At the shoulder of a subsea camera arm, one side plate takes the whole torque, 294 N m and 647 at the peak, from the actuator's hub to a bridge that carries the upper arm; two are needed a year, for sea water. With the hub's axis as datum and x along the arm, the hub ends in a 57.95 mm square, its sides along and across the arm and its corners turned down to 67 mm across, with eight M8 threads on a 50 mm circle, the first 22.5° from x, and the bridge's end face, 20 × 140 mm from x = 120 to 140, lies 3 mm short of the hub's end and has six M8 threads at x = 130, 22 mm apart. A fixed stop, a round head 16 mm across, stands 33 mm forward of the axis and 93 mm below it, and the plate's lower edge must meet it when the arm points 18° below level.

Eight M8 screws at about 17 kN each hold 8 × 17 × 0.15 × 25 mm = 510 N m by friction, short of the peak. The hub's square therefore sits in a pocket, 58 mm wide and 3 mm deep, that takes the rest. The depth is the step between hub and bridge, so the plate lies flat on both.

The stop sets the height. With the arm 18° down, the head's centre is 78 mm below the arm's line, so the lower edge must lie 70 mm from it. I make the plate 140 mm high throughout, which also matches the bridge, and round it about the hub.

It is laser-cut from 10 mm 6061, and only the pocket is milled. A 56 mm window saves weight; the section beside it sees 21 MPa at the peak. Six 9 mm holes take the bridge's screws.

CAD program (CadQuery, mm):

```python
"""Shoulder near cheek."""

import cadquery as cq

CLEAR = {3: 3.4, 4: 4.5, 5: 5.5, 6: 6.6, 8: 9, 10: 11, 12: 13.5}  # ISO 273, medium
SHOULDER_R, SHOULDER_T, BRIDGE_X, BRIDGE_T, BRIDGE_SCREWS = 70, 10, 140, 20, range(-55, 56, 22)
SQUARE, LINK_PCD, LINK_SCREWS, LINK_M = 58, 50, 8, 8
TENON = 3  # an arm hub's driving square stands so deep in its pocket


def hub_seat(plate, thick):
    """The square pocket and screw holes for an arm actuator's hub, in the face at z = thick."""
    pocket = (
        cq.Workplane("XY", origin=(0, 0, thick - TENON))
        .rect(SQUARE, SQUARE)
        .extrude(TENON)
        .edges("|Z")
        .fillet(5.5)
    )
    screws = (
        cq.Workplane("XY")
        .polarArray(LINK_PCD / 2, 180 / LINK_SCREWS, 360, LINK_SCREWS)
        .circle(CLEAR[LINK_M] / 2)
        .extrude(thick)
    )
    return plate.cut(pocket).cut(screws)


plate = (
    cq.Workplane("XY")
    .moveTo(0, -SHOULDER_R)
    .lineTo(BRIDGE_X, -SHOULDER_R)
    .lineTo(BRIDGE_X, SHOULDER_R)
    .lineTo(0, SHOULDER_R)
    .threePointArc((-SHOULDER_R, 0), (0, -SHOULDER_R))
    .close()
    .extrude(SHOULDER_T)
    .faces(">Z")
    .workplane(origin=(0, 0, 0))
    .pushPoints([(80, 0)])
    .hole(56)
    .faces(">Z")
    .workplane(origin=(0, 0, 0))
    .pushPoints([(BRIDGE_X - BRIDGE_T / 2, y) for y in BRIDGE_SCREWS])
    .hole(CLEAR[8])
)

result = hub_seat(plate, SHOULDER_T)
```
